- Holds a gear wheel on the end of its shaft and, through the wheel, preloads two taper bearings.
- The wheel has a recess 32 mm across and 6.5 mm deep, with 0.5 mm corner radii. Its floor is the datum.
- In that floor is the wheel's 22 mm bore, with a 6 mm keyway that reaches 13.8 mm from the axis.
- The shaft ends 0.5 mm below the floor and has an M8 thread.
- Nothing may stand out of the recess: the motor pinion's end turns 1 mm behind it, on the same axis, and another wheel 2 mm behind it.
- A spacer between the bearings' inner rings (the cones) is ground to set the preload. The screw clamps wheel, cones and spacer hard against a collar on the shaft.
- Force: 1.5 kN of preload, and up to 0.9 kN of gear thrust. Runs in oil.
- 144 needed each year.

The washer has to press on the wheel and never on the shaft, and stay inside its recess. It is a plain disc, 30 mm across and 6 mm thick, drilled, countersunk and parted off C45 bar, then faced on its underside.

Thirty millimetres clears the recess by 1 mm all round, and so its corner radius. It also covers the keyway, whose corners lie about 14 mm from the axis, so the key can't work out. Round the bore about 310 mm² bears on the wheel. Preload and thrust ask for 2.4 kN, but the screw clamps harder: at 20 N m it pulls about 12.5 kN (20 N m / (0.2 × 8 mm)), which gives 40 MPa. Washer and wheel bear that pressure easily.

An M8 countersunk screw keeps the head flush. Its countersink is 4.5 mm deep, which leaves 1.5 mm of straight hole below it, and the washer's face lies 0.5 mm inside the recess. The shaft's end stays 0.5 mm away, so the screw's whole pull goes into the wheel and the cones. The spacer takes all of it but the preload, which spares the bearings' rollers.

The part in build123d (millimetres):

```python
"""End washer. Its screw draws the output wheel, both cones and their spacer against the shaft's collar."""

from build123d import *

END_WASHER = (30, 6)
CLEAR = {2.5: 2.7, 3: 3.4, 4: 4.5, 5: 5.5, 6: 6.6, 8: 9, 10: 11}
SUNK_HEAD = {3: 6.72, 8: 17.92, 10: 22.4}
LOW = (Align.CENTER, Align.CENTER, Align.MIN)


def turned(half_section):
    """A solid of revolution about Z from (radius, z) corners."""
    with BuildPart() as part:
        with BuildSketch(Plane.XZ):
            Polygon(*half_section, align=None)
        revolve(axis=Axis.Z)
    return part.part


def sunk_hole(d, depth):
    """A clearance hole down from z = 0 with the countersink for ISO 10642."""
    head, hole = SUNK_HEAD[d] / 2, CLEAR[d] / 2
    return turned([(0, 0), (head, 0), (hole, hole - head), (hole, -depth), (0, -depth)])


d, thickness = END_WASHER
with BuildPart() as washer:
    Cylinder(d / 2, thickness, align=LOW)
    with Locations((0, 0, thickness)):
        add(sunk_hole(8, thickness), mode=Mode.SUBTRACT)

result = washer.part
```
